- Job: guides the air of a small fan, and carries its motor, in a unit that lifts out of a robot's dust bin. 60,000 a year.
- Datum: motor axis and motor face; the motor points forward.
- Motor: 27.7 mm can, 32.6 long, 10 mm boss, two M2.5 holes 16 apart.
- Impeller: 41 mm, 4.8 to 15.2 ahead; turns counter-clockwise seen from the rear.
- Inlet cover: 103.6 x 48.6, seated 16 ahead; screws at (±45.8, ±18.3), in cups that reach inside and seat 14.4 ahead.
- Vent panel behind: inner face curved at 169.5 mm about a vertical axis 132 ahead; screws at (±21.5, 8.5), seats 26 behind.
- Two latches slide inward 3.4 on a plane 19.4 behind, 5.5 above the axis. Their 4.7 mm high bolts leave through the sides. Each has a 4.6 mm spring, 17.5 long.
- Two contact pads, 18 x 12 with 8 mm legs: 13 either side of the axis, 18 behind, 26.5 above.
- Bay: 105 wide, 49.6 high, except at the pads.
- Pressure: about 500 Pa.

The motor plate divides this ABS moulding into two open boxes, 104 x 49 mm outside. The fan runs in the front one, and the motor sits in the exhaust air of the rear one. Everything can be drawn along the motor's axis, so the mould needs no slides.

The plate is 2 mm thick. The walls are 2 to 2.3 mm at the plate, and their draft thins them to 1.7 mm at the front rim and 1.5 mm at the rear one, still ample for 500 Pa. Two curved tongues stand 3 mm off the impeller at their nearest. They lead the air outward to four windows in the plate, about 620 mm² in all.

Bosses in the front corners take the inlet cover's screws. Two hollow towers at the rear take the vent panel's screws from the front, so no screw shows on the robot's face.

A channel 5.2 mm high on each side guides the latch and its spring, and opens through the side wall for the bolt. Ribs on the roof support the contact pads, with slots for their legs.

The part in build123d (millimetres):

```python
"""Fan housing. z points to the rear, x to the right and y up.

The origin lies on the motor's axis, 132 ahead of the motor's face. FAN_Z and FAN_PAD_Z are heights above the floor.
"""

import math
from functools import cache
from build123d import *

THIN = 2
DRAFT = 0.6
SMALL_PILOT, SMALL_CLEAR, SMALL_BOSS = 1.7, 2.6, 4.8  # for 2.2 thread-forming screws
PAD_L = 18
PAD_W = 12
FAN_Z, FAN_W, FAN_H, VENT_R = 53, 52, 24.5, 171.5  # axis height, half width, half height, radius of the face
FAN_MOUTH = 114
FAN_PLATE = 130
GRIP_Y = 5.5
BOLT = (151.4, 153.4)
VENT_SCREWS, VENT_SEAT = [(21.5, 8.5), (-21.5, 8.5)], 158
INLET_SCREWS = [(sx * 45.8, sy * 18.3) for sx in (1, -1) for sy in (1, -1)]
CONTACT_Y = 13
FAN_PAD = 150
FAN_PAD_Z = 79.5


def lean(height, angle=DRAFT):
    return height * math.tan(math.radians(angle))


def path(*points):
    """A face from corner points; a pair of points is an arc through the first to the second."""
    ends = [p[1] if isinstance(p[0], tuple) else p for p in points]
    with BuildSketch() as s:
        with BuildLine():
            add([Edge.make_three_point_arc(start, *p) if isinstance(p[0], tuple) else Edge.make_line(start, p) for start, p in zip(ends[-1:] + ends, points)])
        make_face()
    return s.face() if s.face().normal_at().Z > 0 else -s.face()


def rounded(face, r):
    return face.fillet_2d(r, face.vertices()) if r else face


def rect(x0, x1, y0, y1, r=0):
    return rounded(path((x0, y0), (x1, y0), (x1, y1), (x0, y1)), r)


def disc(r, centre=(0, 0)):
    with BuildSketch() as s:
        with Locations(centre):
            Circle(r)
    return s.face()


def prism(sketch, z0, z1, angle=DRAFT):
    """The sketch at z0, extruded to z1 and narrowing by the draft angle."""
    with BuildPart() as p:
        extrude(sketch, abs(z1 - z0), dir=(0, 0, 1))
        if angle:
            draft([f for f in p.faces() if abs(f.normal_at().Z) < 0.5], Plane.XY, angle)
    return Pos(0, 0, z0) * (p.part if z1 > z0 else p.part.mirror(Plane.XY))


def block(x0, x1, y0, y1, z0, z1, r=0, angle=DRAFT):
    return prism(rect(x0, x1, y0, y1, r), z0, z1, angle)


def turned(*profile, at=(0, 0), start=0, end=360):
    """A profile of (radius, z) revolved about an axis along z."""
    with BuildPart() as p:
        revolve(Plane.XZ * path(*profile), Axis.Z, end - start)
    return Pos(*at) * Rot(0, 0, start) * p.part


def post(at, d, z0, z1, angle=DRAFT):
    """Diameter d at z0, narrowing toward z1; a negative angle widens it."""
    return turned((0, z0), (d / 2, z0), (d / 2 - lean(abs(z1 - z0), angle), z1), (0, z1), at=at)


def pin(at, d, z0, z1):
    return post(at, d, z0, z1, 0)


def across(sketch, y0, y1):
    """An outline in (x, z) extruded from y0 to y1."""
    return Plane.XZ.location * prism(sketch, -y0, -y1, 0)


def cut(*solids):
    add(list(solids), mode=Mode.SUBTRACT)


def keep(solid):
    add(solid, mode=Mode.INTERSECT)


def vent_face(r):
    return across(disc(r), -FAN_H - 5, FAN_H + 5)


def sides(*solids):
    return [*solids, *(s.mirror(Plane.YZ) for s in solids)]


FAN_MOTOR_SCREWS = [(0, 8), (0, -8)]
INLET_SEAT = FAN_MOUTH + 3.6


@cache
def make_fan_housing():
    front, back = FAN_MOUTH + THIN, FAN_PLATE + THIN
    with BuildPart() as p:
        add([block(-FAN_W, FAN_W, -FAN_H, FAN_H, back, z, 2) for z in (front, VENT_R)])
        cut(block(-FAN_W + THIN, FAN_W - THIN, -FAN_H + THIN, FAN_H - THIN, FAN_PLATE, front - 1, 1, -DRAFT), block(-FAN_W + 2.3, FAN_W - 2.3, -FAN_H + 2.3, FAN_H - 2.3, back, VENT_R, 1, -DRAFT))
        # two volute tongues, screw bosses, towers for the vent panel and channels for the latch springs
        add([Rot(0, 0, a) * prism(path((-9, FAN_H - 1), (-11.5, FAN_H - 1), ((-24.2, 12.6), (-27.5, -4)), (-25.8, -4), ((-22.7, 11.8), (-9, 21.8))), FAN_PLATE + 1, front) for a in (0, 180)])
        add([post(at, SMALL_BOSS, INLET_SEAT, FAN_PLATE + 1, -DRAFT) for at in INLET_SCREWS] + [post(at, 8, VENT_SEAT, back - 1, -DRAFT) for at in VENT_SCREWS])
        add(sides(block(27, FAN_W - 1, GRIP_Y - 4.3, GRIP_Y + 4.3, BOLT[0] - 0.2, back - 1, angle=-DRAFT)))
        add(sides(*(block(CONTACT_Y + dx - 1, CONTACT_Y + dx + 1, FAN_H - 1, FAN_PAD_Z - FAN_Z, back, FAN_PAD + PAD_L / 2) for dx in (-2.8, 2.8))))
        keep(vent_face(VENT_R - THIN))
        cut(*sides(block(29, FAN_W - 2.5, GRIP_Y - 2.6, GRIP_Y + 2.6, BOLT[0] - 5.6, BOLT[0], angle=-DRAFT), block(29, FAN_W - 2.5, GRIP_Y - 2.4, GRIP_Y + 2.4, BOLT[0] - 7.4, FAN_PLATE, angle=-DRAFT)))
        cut(*sides(block(FAN_W - 4, FAN_W + 1, GRIP_Y - 2.7, GRIP_Y + 2.7, BOLT[0] - 4.6, VENT_R, angle=-DRAFT)))
        # air passages, motor seat, screw holes, and slots for the legs of the contact pads
        cut(*sides(block(29.5, 41.5, -20.5, -2, FAN_PLATE, back, 2), block(29.5, 41.5, 12.5, 20.5, FAN_PLATE, back, 2)), pin((0, 0), 10.1, FAN_PLATE, back), *(pin(at, 2.7, FAN_PLATE, back) for at in FAN_MOTOR_SCREWS))
        cut(*(pin(at, SMALL_PILOT, front, FAN_PLATE - 1) for at in INLET_SCREWS), *(post(at, 4.6, VENT_SEAT - 1.6, FAN_PLATE, -DRAFT) for at in VENT_SCREWS), *(pin(at, SMALL_CLEAR, VENT_SEAT - 2, VENT_SEAT) for at in VENT_SCREWS))
        cut(*sides(*(block(x - 0.5, x + 0.5, FAN_H - 3, FAN_H + 1, FAN_PAD - PAD_L / 2, VENT_R, angle=-DRAFT) for x in (CONTACT_Y - (PAD_W - 1) / 2, CONTACT_Y + (PAD_W - 1) / 2))))
    return p.part


result = make_fan_housing()
```
